A cargo lid of 2 mm aluminium needs a rib at its latched end, 50 a year. From the hinge pin, the lid's inner face runs level 5 mm above it to 566 mm across, slopes to 666 across and 101 below, then drops to 689 across and 322 below. Behind its lower end, the body's loading edge stands up to 312.5 below. The hinge leaf takes the first 38 mm. A gas spring, up to 200 N with its friction, pulls or pushes on an M6 ball stud 210 across and 20 below, its ball 11 mm off the rib. A 30 mm square tube meets the rib 240 across, against the lid. A sprung bolt, 10 wide and 14 high with a ramp on top, reaches 16 mm out of the bulkhead at 645.5 across and 276.5 below. It must hold the lid against a 200 N pull. The latch can be set 2 mm up or down. A switch nose 30 mm above the bolt reaches 7 mm out and needs a 6 mm disc magnet about 3 mm away.

Spring, tube, latch and magnet all meet this rib in one plane, so a flat plate does everything: 5 mm 5052 aluminium, laser-cut and welded into the lid.

It follows the lid's inner face with a depth of 18 mm and starts 48 mm from the pin, clear of the hinge leaf. It ends 10 mm above the loading edge. Round the tube and the ball stud it deepens to 38 mm. The tube then backs the rib right beside the stud, where the ball's offset tries to twist it. An 8.7 mm hole takes a pressed-in M6 nut.

For the bolt there is a window 17 x 16 mm. Its lower edge lies 0.1 mm under the bolt, so a locked lid can't rise. Welding won't hold that gap by itself, so the latch is set to it once the lid hangs. The ledge below is 9 mm high; 200 N in the middle of 17 mm bends it with about 13 MPa. Its underside is level, and pushes the bolt back by its ramp as the lid falls.

A 6.4 mm hole above holds the magnet in glue. The rib stands 10 mm from the bulkhead, which gives the switch its 3 mm.

The part in build123d (millimetres):

```python
"""Front lid outer rib.

x runs across the rover from its middle, and y up from the floor: the hinge pin lies at x = 279.5, y = 848.5, and the lid runs from it toward -x.
The ball stud stands on the face at z = 0; the face at z = 5 looks at the bulkhead.
"""

import math
from collections import namedtuple
from build123d import *

SPLIT = 0.5  # gap between the roof's edge and the hinge's knuckle
CLINCH_M6 = 8.7
DECK_Z = 522
BELT_X = 408
WALL_LEAN = math.tan(math.radians(6.2))
KNEE_Z = 746  # where the wall turns into the shoulder
ROOF_X = 285
ROOF_Z = 851
Bay = namedtuple("Bay", "front rear lid_front lid_rear rise outward hinge")  # bulkhead faces, lid edges, roof step, way to the nose or tail, hinge length
FRONT_BAY = Bay(-441, -78, -457, -63, 0, -1, 358)
LID_PROUD = 2.5
LID_LOW = 527
SILL_TOP = 536
KNUCKLE_R = 5
RIB = 5
RIB_DEPTH = 18
BEAM = 30
BEAM_AT = -240
SPRING_ON_LID = (-210, -20)
LATCH_X = -366
LATCH_Z = 572
BOLT = 10
BOLT_H = 14
STRIKER = (20, 16)
LID_SWITCH_AT = 30
MAGNET_HOLE = 6.4


def on_wall(y, z):
    """The point of the left wall at y and z."""
    return Vector(BELT_X - WALL_LEAN * (z - DECK_Z), y, z)


def on_roof_edge(y, rise=0):
    return Vector(ROOF_X - WALL_LEAN * rise, y, ROOF_Z + rise)


def at_height(a, b, z):
    return a + (b - a) * ((z - a.Z) / (b.Z - a.Z))


def other(point):
    """The same point on the other side of the rover."""
    return Vector(-point.X, point.Y, point.Z)


def across(*points):
    """A symmetric outline from its left half."""
    return [*points, *[other(p) for p in reversed(points)]]


def edges_of(points):
    return list(zip(points, [*points[1:], points[0]]))


def normal_of(points):
    return sum((a.cross(b) for a, b in edges_of(points)), Vector()).normalized()


def inset(points, by):
    """A flat outline with its edges moved inward, all by one amount or each by its own."""
    normal = normal_of(points)
    amounts = by if isinstance(by, list) else [by] * len(points)
    inward = [normal.cross(b - a).normalized() for a, b in edges_of(points)]
    moved = []
    for k, point in enumerate(points):
        u, v, p, q = inward[k - 1], inward[k], amounts[k - 1], amounts[k]
        c = u.dot(v)
        moved.append(point + (u * (p - c * q) + v * (q - c * p)) / (1 - c * c))
    return moved


def section(bay, y, offset=0):
    """The body's section at y, moved outward by offset: left foot, knee and roof edge, then the right ones."""
    return inset(across(on_wall(y, DECK_Z), on_wall(y, KNEE_Z + bay.rise), on_roof_edge(y, bay.rise)), -offset)


def hinge_pin(bay, y=None):
    edge = on_roof_edge((bay.front + bay.rear) / 2 if y is None else y, bay.rise)
    return edge + Vector(-KNUCKLE_R - SPLIT, 0, LID_PROUD - KNUCKLE_R)


def lid_line(bay, y, offset=LID_PROUD, low=LID_LOW):
    """A line under the lid at y: its start at the hinge, roof edge, knee and lower end."""
    *_, roof, knee, foot = section(bay, y, offset)
    return [Vector(hinge_pin(bay).X - 3, y, roof.Z), roof, knee, at_height(knee, foot, low)]


bay = FRONT_BAY
outer = True

pin, end = hinge_pin(bay), SILL_TOP + 10
top, under = ([(p.X, p.Z) for p in lid_line(bay, 0, LID_PROUD - depth, end)] for depth in (0, RIB_DEPTH))
top[0], under[0] = (pin.X - 48, top[0][1]), (pin.X - 56, under[0][1])
ball = (pin.X + SPRING_ON_LID[0], pin.Z + SPRING_ON_LID[1])
near, far, deep = (ball[0] if outer else pin.X + BEAM_AT) + BEAM / 2, pin.X + BEAM_AT - BEAM / 2, ball[1] - 13
under[1:1] = [(near + 60, under[0][1]), (near, deep), (far, deep), (far - 60, under[0][1])]
if outer:
    knee, low = Vector(*under[-2]), Vector(*under[-1])
    root = knee + (low - knee) * ((LATCH_Z + 50 - knee.Y) / (low.Y - knee.Y))
    reach, edge, magnet = STRIKER[0], LATCH_Z - STRIKER[1], LATCH_Z + LID_SWITCH_AT
    under = [*under[:-1], (root.X, root.Y), (LATCH_X + reach, magnet), (LATCH_X + reach, edge), (LATCH_X - reach, edge), (low.X, end)]
with BuildPart() as rib:
    with BuildSketch() as outline:
        Polygon(*top, *reversed(under), align=None)
        fillet(outline.vertices(), 3)
        if outer:
            with Locations(ball):
                Circle(CLINCH_M6 / 2, mode=Mode.SUBTRACT)
            with Locations((LATCH_X, LATCH_Z + 0.9)):
                RectangleRounded(BOLT + 7, BOLT_H + 2, 1, mode=Mode.SUBTRACT)
            with Locations((LATCH_X, magnet)):
                Circle(MAGNET_HOLE / 2, mode=Mode.SUBTRACT)
    extrude(amount=RIB)

result = rib.part
```
